The pilot flies by a small camera in the drone's nose, and it needs a mount. The bay there is 25 mm high between two plates. Datum: the camera's tilt axis, on the centreline, 17 mm above the bay's floor. Two standoffs, 6 mm across, stand 23 mm behind the axis and 38 mm apart. Two M3 x 8 screws come down through the 3 mm top plate, also 38 mm apart, level with the axis. The camera is 19 mm wide and high and weighs 10 g. It stands up into a notch in the top plate, 22 mm wide and open to the front, which ends 12.5 mm behind the axis. It has M2 threads in both sides, on the axis and 6 mm behind it, and takes M2 x 8 screws. It must set by hand anywhere from level to 35 degrees up and stay there. Its lead leaves to the rear. Sixty a year.

Two rings slide over the standoffs and fix the mount from behind; two ears under the top plate hold it in front. Between them run two cheeks, 19 mm apart inside and 4 mm thick. An M2 x 8 screw with its 0.3 mm washer then has 3.7 mm of thread in the camera.

One pair of screws forms the pivot. The other pair runs in arc slots on a 6 mm radius that allow 40 degrees, and tightening all four clamps the camera. The slots' ends are the stops.

The rings are 24.6 mm tall, so they never hold the plates apart. The ears do reach the full 25 mm, because their screws pull them against the top plate. Each has a brass M3 insert, since nylon threads wear.

A 4 mm web joins the rings, with a gap of 10 by 15 mm for the lead. Cross slots, upright bores and overhanging ears in one piece suit sintered PA12.

The model, in OpenSCAD:

```openscad
/* Camera fork. Slides over the nose standoffs, and two screws hold its ears to the top plate; z = 0 is the floor of the bay.
The nose points to -y, and the camera's tilt axis lies at y = -141, z = 17. */

$fn = 96;
eps = 0.01;

PRINT_PLAY = 0.4;
M2_PRINTED = 2 + PRINT_PLAY;
LEAD_IN = 0.5;
BOTTOM_Z = 19;
PLATE_T = 3;
BAY = 25;
BAY_Z = BOTTOM_Z + PLATE_T;
HOLDER_H = BAY - PRINT_PLAY;  // printed holders stay short of the standoffs
NOSE_POST = [19, -118];
POST_D = 6;
EYE_Y = -141;
EYE_Z = 39;
EYE_MAX = 40;
EYE_W = 19;
EYE_LOCK = 6;
FORK_T = 4;
FORK_WALL = 2;
FORK_SCREW = [19, -141];
FORK_EAR = [9, 5];
INSERT = [4, 4];

px = NOSE_POST[0];
py = NOSE_POST[1];
inner = EYE_W / 2;
eye = [EYE_Y, EYE_Z - BAY_Z];

// The children and their twins on the other side.
module both_sides() {
    for (m = [0, 1])
        mirror([m, 0, 0]) children();
}

// A slot in which a screw swings through exactly that angle.
module arc_slot(radius, start, sweep, width, screw, steps = 24) {
    short = (width - screw) / 2 / radius * 180 / PI;
    from = start + short;
    to = start + sweep - short;
    angles = [for (i = [0 : steps]) from + (to - from) * i / steps];
    r_out = radius + width / 2;
    r_in = radius - width / 2;

    polygon([
        for (a = angles) r_out * [cos(a), sin(a)],
        for (i = [steps : -1 : 0]) r_in * [cos(angles[i]), sin(angles[i])]
    ]);
    for (a = [from, to])
        rotate(a) translate([radius, 0]) circle(d = width);
}

// The bore of a holder that slides over a standoff, with a lead-in below.
module post_bore() {
    r = (POST_D + PRINT_PLAY) / 2;
    translate([0, 0, -eps]) {
        cylinder(r = r, h = HOLDER_H + 2 * eps);
        cylinder(r1 = r + LEAD_IN + eps, r2 = r, h = LEAD_IN + eps);
    }
}

// Side view of a cheek, with y to the right and z up.
module cheek_profile() {
    front = EYE_Y - 8;
    chin_z = 9;
    chin_y = py - 11;
    top_r = 1;
    chin_r = 5;
    chin_angle = 90 + atan(chin_z / (chin_y - front));

    difference() {
        hull() {
            polygon([[py, 0], [py, HOLDER_H], [chin_y, 0]]);
            translate([front + top_r, HOLDER_H - top_r]) circle(top_r);
            translate([front + chin_r, chin_z + chin_r / tan(chin_angle / 2)])
                circle(chin_r);
        }
        translate(eye) {
            circle(d = M2_PRINTED);
            arc_slot(EYE_LOCK, -EYE_MAX, EYE_MAX, M2_PRINTED, 2);
        }
    }
}

module ear() {
    x0 = inner + 1;
    x1 = FORK_SCREW[0] + FORK_EAR[0] / 2;
    corner = 2;

    translate([0, 0, BAY - FORK_EAR[1]])
        linear_extrude(FORK_EAR[1])
            difference() {
                translate([(x0 + x1) / 2, FORK_SCREW[1]])
                    offset(r = corner)
                        square([x1 - x0 - 2 * corner, FORK_EAR[0] - 2 * corner], center = true);
                translate(FORK_SCREW) circle(d = INSERT[0]);
            }
}

difference() {
    union() {
        linear_extrude(HOLDER_H) {
            translate([0, py]) square([2 * px, 4], center = true);
            both_sides() translate(NOSE_POST) circle(POST_D / 2 + FORK_WALL);
        }
        both_sides() {
            translate([inner, 0, 0])
                rotate([90, 0, 90])
                    linear_extrude(FORK_T) cheek_profile();
            ear();
        }
    }
    both_sides() translate(NOSE_POST) post_bore();
    translate([-5, py - 2 - eps, -eps])
        cube([10, 4 + 2 * eps, 15 + eps]);  // for the camera's lead
}
```
